Two pads, one on each side of a tile cutter's breaking ridge, carry the tile while it is scored and snapped.

- Each is glued to a flat aluminium deck, in a space 870 mm long between two end caps and 88 mm wide from the ridge to the base's edge.
- The ridge stands 6.8 mm above the deck. The top of the pads should lie 0.5 to 1.5 mm below its crest, so that the tile bends over the ridge when pressed.
- Snapping puts up to 1,400 N on the tile, shared by ridge and pads. The pads must give way and recover.
- The tile must not slide during the score, and grit or small chips must not lift it.
- Damp building sites, indoors and out.
- 40,000 a year.

The pad has to yield, grip and shrug off grit, which points to rubber. EPDM stands damp and weather. The texture calls for compression moulding, and one mould serves both sides because the pad is the same turned end for end.

It is 6 mm thick, which leaves the ridge 0.8 mm proud. At 869 x 87.5 mm it has 1 mm of play in length and 0.5 mm in width, so it can be laid without being squeezed up against the ridge. Moulded rubber varies by about 0.5%, which is some 4 mm on this length and more than the play between the caps. The pad is therefore moulded with 5 mm more plain edge at each end and trimmed to 869 mm.

The top is a field of low pyramids at 5 mm pitch, 0.7 mm high. The tile touches only their tips, and fine grit drops into the valleys between them. The pattern stops just short of the edges, which stay at valley height. How far the rubber yields under a real tile has to be tested.

The model, in FreeCAD:

```python
"""Bed pad."""

import FreeCAD as App
import Part
from FreeCAD import Vector

BASE_W = 180
RIDGE_W = 4
PAD_T, PAD_PITCH, PAD_RELIEF = 6, 5, 0.7
CAP_L = 35
FENCE_X = 905


def serration(length, t, pitch):
    teeth = int((length - 2) / pitch)
    crests = [((teeth - k) * pitch / 2, t - PAD_RELIEF * (1 - k % 2)) for k in range(2 * teeth + 1)]
    return [(-length / 2, 0), (length / 2, 0), (length / 2, t - PAD_RELIEF), *crests, (-length / 2, t - PAD_RELIEF)]


def prism(points, direction):
    return Part.Face(Part.makePolygon(points + points[:1])).extrude(direction)


def textured_mat(length, width, t, pitch):
    """A rubber mat with a face of low pyramids."""
    along = prism([Vector(x, -width / 2, z) for x, z in serration(length, t, pitch)], Vector(0, width, 0))
    across = prism([Vector(-length / 2, y, z) for y, z in serration(width, t, pitch)], Vector(length, 0, 0))
    return along.common(across).removeSplitter()


BED_PAD = (FENCE_X - CAP_L - 1, (BASE_W - RIDGE_W) / 2 - 0.5)

result = textured_mat(*BED_PAD, PAD_T, PAD_PITCH)
Part.show(result)
```
